Design the padding of the left shoulder strap for a rigid vest. The hips carry the vest's weight; the strap only keeps it against the body.

Measure from the rear face of the vest's back plate, at the height of the strap's two screws and from the middle of the back. The screws sit 62 and 100 mm to the left, each in a metal spacer 10 mm across and 10 mm long that takes the clamping. From there the strap rises behind the plate and crosses the shoulder 85 mm higher. It comes down the chest 227 mm in front of the plate, to at least 180 mm below the screws. A 30 mm webbing, sewn to its cover, pulls it down to the belt.

Keep 40 mm clear of the middle at the top of the shoulder, for the neck. The strap is worn all day, over work clothes. We build 100 vests a year.

Since the strap only steadies the vest, comfort sets its shape: wide where it lies on the shoulder, narrow where the webbing takes over. Foam 10 mm thick matches the screws' spacers, so tightening them does not crush it. The blank is cut flat, about 605 mm long, and shaped over a form, which needs no mould. Once bent, it measures 586 mm along its inner face and 19 mm more halfway through the foam.

From the back it runs straight up for 57 mm, turns over the shoulder with a radius of 45 mm, and comes down to the chest with a wider one of 110 mm. The last stretch turns in by 35° towards the body.

It is 75 mm wide at the screws, about 93 mm on top of the shoulder and 29 mm at the tip. On top, its inner edge stays about 45 mm from the middle, clear of the neck. Two 10 mm holes near the rear end take the spacers. The corners are rounded to 12 mm.

The model, in build123d:

```python
"""Left shoulder pad, as worn: x points to the wearer's back, y up, z to the wearer's left. The brief's datum lies at x = 120, y = 352, z = 0."""

import math
from bisect import bisect
from build123d import *

WEBBING_T, PLY_GAP = 1.5, 0.1
BACK_Y = 150  # the spine's rear face
SPINE_D = 30
PLATE_Y = BACK_Y - SPINE_D
BELT_FRONT = -130
BELT_T = 2
STRAP_T = 10
COVER_T = 1
STRAP_START, STRAP_TOP, STRAP_BACK_R, STRAP_FRONT_R, STRAP_TUCK_Z = 335, 437, 45, 110, 170
FOLD_R = 1.5 * WEBBING_T  # the middle of webbing in a tight fold
OUTER_FOLD_R = FOLD_R + WEBBING_T + PLY_GAP
STRAP_FRONT = BELT_FRONT - BELT_T + WEBBING_T + 2 * (FOLD_R + OUTER_FOLD_R) + STRAP_T + COVER_T  # the slack webbing lies between buckle and strap
STRAP_INNER = [(0, 44), (150, 46), (268, 45), (373, 36), (433, 32), (513, 37), (585, 45)]
STRAP_OUTER = [(0, 118), (60, 124), (150, 139), (268, 135), (373, 120), (433, 112), (513, 103), (548, 92), (585, 74)]
STRAP_SCREW_X, STRAP_SCREW_Z, STRAP_SPACER_D = (62, 100), 352, 10


def between(points, s):
    """The value at s of a smooth curve through (s, value) points, which never overshoots them."""
    rates = [(b[1] - a[1]) / (b[0] - a[0]) for a, b in zip(points, points[1:])]
    slopes = [rates[0], *(2 * p * q / (p + q) if p * q > 0 else 0 for p, q in zip(rates, rates[1:])), rates[-1]]
    k = min(max(bisect([p[0] for p in points], s) - 1, 0), len(rates) - 1)
    step = points[k + 1][0] - points[k][0]
    t = (s - points[k][0]) / step
    return (1 - t) ** 2 * ((1 + 2 * t) * points[k][1] + t * step * slopes[k]) + t * t * ((3 - 2 * t) * points[k + 1][1] + (t - 1) * step * slopes[k + 1])


class Wrap:
    """The line that a rolled sheet follows in the XY plane. A leg is a length, or (radius, degrees to the left). Layers lie to its left."""

    def __init__(self, start, heading, *legs):
        self.start, self.heading, self.legs = start, heading, legs
        self.ends = [0]
        for leg in legs:
            self.ends.append(self.ends[-1] + (leg[0] * math.radians(abs(leg[1])) if isinstance(leg, tuple) else leg))
        self.length = self.ends[-1]

    def frame(self, s, left=0, z=0):
        """The place at s along the line: its x leads on, its y points to the left."""
        place = Pos(*self.start) * Rot(0, 0, self.heading)
        for leg, a, b in zip(self.legs, self.ends, self.ends[1:]):
            run = s - a if s < b or b == self.length else b - a
            if isinstance(leg, tuple):
                radius = math.copysign(*leg)
                place *= Pos(0, radius) * Rot(0, 0, math.degrees(run / radius)) * Pos(0, -radius)
            else:
                place *= Pos(run, 0)
            if s < b:
                break
        return place * Pos(0, left, z)

    def band(self, layer, first=0, last=None):
        """The sheet's section between the two distances of layer."""
        last = last or self.length
        stops = [first, *(s for s in self.ends if first + 0.01 < s < last - 0.01), last]
        with BuildSketch() as section:
            with BuildLine():
                for left in layer:
                    for a, b in zip(stops, stops[1:]):
                        points = [self.frame(s, left).position for s in (a, (a + b) / 2, b)]
                        if isinstance(self.legs[bisect(self.ends, (a + b) / 2) - 1], tuple):
                            ThreePointArc(*points)
                        else:
                            Line(points[0], points[2])
                for s in (first, last):
                    Line(*(self.frame(s, left).position for left in layer))
            make_face()
        return section.sketch

    def offcut(self, layer, edge, way):
        """All that lies beyond a cut edge, up or down."""
        first, last = edge[0][0] - 3, edge[-1][0] + 3
        count = round((last - first) / 6)
        stations = [first + (last - first) * k / count for k in range(count + 1)]
        rails = [Edge.make_spline([self.frame(s, left, between(edge, s)).position for s in stations], parameters=stations) for left in (layer[0] - 2, layer[1] + 2)]
        return Solid.extrude(Face.make_surface_from_curves(*rails), (0, 0, way * 600))

    def punch(self, layer, s, z, diameter, slot=0):
        """A hole through the sheet, drawn out along it by slot."""
        with BuildPart() as hole:
            with BuildSketch(self.frame(s, sum(layer) / 2, z) * Rot(-90, 0, 0)):
                SlotOverall(diameter + slot, diameter) if slot else Circle(diameter / 2)
            extrude(amount=(layer[1] - layer[0]) / 2 + 3, both=True)
        return hole.part

    def window(self, layer, first, last, height, corner):
        """A long opening with round corners, along the middle of the sheet."""
        with BuildPart() as window:
            extrude(self.band((layer[0] - 1, layer[1] + 1), first, last), amount=height / 2, both=True)
            corners = [self.frame(s, sum(layer) / 2, end * height / 2).position for s in (first, last) for end in (-1, 1)]
            fillet([window.edges().sort_by_distance(point)[0] for point in corners], corner)
        return window.part


def cut_and_rolled(wrap, layer, low, high, corner, holes=(), hand=1):
    """A blank with shaped edges, round corners and holes (s, z, diameter, slot length), rolled along a wrap; hand -1 is its mirror image."""
    first, last = low[0][0], low[-1][0]
    with BuildPart() as sheet:
        extrude(wrap.band(layer, first, last), amount=300, both=True)
        add(wrap.offcut(layer, low, -1), mode=Mode.SUBTRACT)
        add(wrap.offcut(layer, high, 1), mode=Mode.SUBTRACT)
        corners = [wrap.frame(s, sum(layer) / 2, between(edge, s)).position for s in (first, last) for edge in (low, high)]
        fillet([sheet.edges().sort_by_distance(point)[0] for point in corners], corner)
        for hole in holes:
            add(wrap.punch(layer, *hole), mode=Mode.SUBTRACT)
        if hand < 0:
            mirror(about=Plane.XY, mode=Mode.REPLACE)
    return sheet.part


STRAP_WRAP = Wrap(
    (PLATE_Y, STRAP_START), 90, STRAP_TOP - STRAP_BACK_R - STRAP_START, (STRAP_BACK_R, 90), PLATE_Y - STRAP_BACK_R - STRAP_FRONT_R - STRAP_FRONT,
    (STRAP_FRONT_R, 90), STRAP_TOP - STRAP_FRONT_R - STRAP_TUCK_Z, (30, 35), 38)
STRAP_LAYER = (-STRAP_T, 0)
STRAP_INNER[-1], STRAP_OUTER[-1] = (STRAP_WRAP.length, STRAP_INNER[-1][1]), (STRAP_WRAP.length, STRAP_OUTER[-1][1])


def strap_holes(diameter):
    return [(STRAP_SCREW_Z - STRAP_START, x, diameter) for x in STRAP_SCREW_X]


def way(frame, direction):
    return list((frame * Pos(direction)).position - frame.position)


side = 1

result = cut_and_rolled(STRAP_WRAP, STRAP_LAYER, STRAP_INNER, STRAP_OUTER, 12, strap_holes(STRAP_SPACER_D), side)
```
